An X-ray workstation has a single upright post, with a shelf, a desk and a floor disc fixed to it. Each of these three corners needs a buttress. The post's face is flat over 134 mm of width. Under shelf and desk, two ribs run out from the post, with inner faces 104 mm apart, and are joined to the buttress along its sides; there it also meets a flat sheet frame. At the floor it stands on a flat disc that reaches 387 mm ahead of the post. Worst is the desk: somebody leaning on its front edge, 472 mm from the post, with 300 N makes 165 N m together with the monitor's weight. Knees and feet come near, so no sharp corners. With three to a workstation, 360 are made a year.

One shape can serve all three corners, so it is sized for the desk. It is a hollow wedge, laser-cut from 2 mm DC01, folded on the brake, welded in place and powder-coated. A solid gusset plate would be as strong but would leave a bare edge at knee height; here a folded skin closes the front.

It is 104 mm wide, which fills the space between the ribs, so these weld straight to its sides. It stands 82 mm high at the post and slopes to 32 mm over a length of 120 mm.

At the post the two side walls are about 78 mm deep. Taken alone, without ribs or top skin, they carry 165 N m at about 40 MPa, which mild sheet bears easily.

The two faces against the post and the board stay open, so the blank is simple and the weld runs round the edges. The folds have a 2 mm inner radius and leave rounded outer edges. The two upright corners at the low end aren't folded, though: left as cut, front and side would meet there in an open seam of 0.2 mm, with a square edge 25 mm high and a small hole above it where the folds end. On the floor disc these edges would lie bare beside the feet. So before the wedge goes onto the post, both seams are welded inside and out, the holes are filled, and the corners are ground to an outer radius of 4 mm, as round as the folds. A radius of 2 mm would leave a ledge of 0.8 mm under the folds' ends. The weld inside is a 2 mm fillet: without it, the grinding would leave only 1.2 mm of wall at the corner; with it, 2 mm remain.

The part in build123d (millimetres):

```python
"""Wedge."""

import math
from build123d import *

WEDGE = (104, 120, 32, 82, 2)  # width, length, tip, root, thickness
WAYS = {"+X": (1, 0, 0), "-X": (-1, 0, 0), "+Y": (0, 1, 0), "-Y": (0, -1, 0), "+Z": (0, 0, 1), "-Z": (0, 0, -1)}


def facing(way, x=0, y=0, z=0):
    """The plane through a point whose normal points that way."""
    return Plane((x, y, z), x_dir=(0, 1, 0) if "X" in way else (1, 0, 0), z_dir=WAYS[way])


def outline(*corners):
    """A polygon; a third number rounds that corner."""
    with BuildSketch() as shape:
        Polygon(*[c[:2] for c in corners], align=None)
        for c in corners:
            if len(c) > 2:
                fillet(shape.vertices().sort_by_distance((c[0], c[1], 0))[0], c[2])
    return shape.sketch


def span(x0, x1, y0, y1, r=0):
    return outline(*[(x, y, r) if r else (x, y) for x, y in ((x0, y0), (x1, y0), (x1, y1), (x0, y1))])


def bend(start, end, inward, t, angle=90):
    """The round of a bend of radius t. start to end lies on the sheet's inner face, with the sheet to its left, seen from inward."""
    along, up = Vector(end) - Vector(start), Vector(inward).normalized()
    with BuildPart() as round_:
        with BuildSketch(Plane(start, x_dir=along, z_dir=along.cross(up))):
            Rectangle(along.length, t, align=(Align.MIN, Align.MAX))
        revolve(axis=Axis(Vector(start) + up * t, -along), revolution_arc=angle)
    return round_.part


def window(x, y, length, width, r):
    with Locations((x, y)):
        RectangleRounded(length, width, r, mode=Mode.SUBTRACT)


def wedge(width, length, tip, root, t, opening=None):
    """A folded buttress on z = 0: it slopes from the height root at x = 0 down to tip."""
    slope = math.atan2(root - tip, length)
    top = Plane((0, 0, root), x_dir=(math.cos(slope), 0, -math.sin(slope)), z_dir=(math.sin(slope), 0, math.cos(slope)))
    first, last = 2 * t * math.tan(slope), length / math.cos(slope) - 2 * t * math.tan(math.pi / 4 - slope / 2)
    y, knee = width / 2 - 2 * t, top.from_local_coords((last, 0, -2 * t))
    inner = lambda s, across: top.from_local_coords((s, across, -t))
    with BuildSketch() as plan:  # the front wall from above; its corners are seams, welded inside and out and ground as round as the folds
        SlotOverall(width, 4 * t, rotation=90)
        SlotOverall(width - 2 * t, 2 * t, rotation=90, mode=Mode.SUBTRACT)
        add(span(-width, 0, -width, width), mode=Mode.SUBTRACT)
    front = Pos(*knee) * plan.sketch
    with BuildPart() as buttress:
        with BuildSketch(top):
            add(span(first, last, -y, y))
            if opening:
                window(opening[0], 0, opening[1], opening[2], 2)
        extrude(amount=-t)
        add(bend(inner(last, -y), inner(first, -y), -top.z_dir, t))
        add(bend(inner(first, y), inner(last, y), -top.z_dir, t))
        revolve(front, Axis(knee, (0, -1, 0)), revolution_arc=90 - math.degrees(slope))  # the front fold, with the filled holes at its ends
        for side in (-width / 2 + t, width / 2):
            extrude(facing("-Y", y=side) * outline((0, 0), (knee.X, 0), (knee.X, knee.Z), (0, root - 2 * t / math.cos(slope))), t)
        extrude(front, knee.Z, dir=(0, 0, -1))
    return buttress.part


result = wedge(*WEDGE)
```
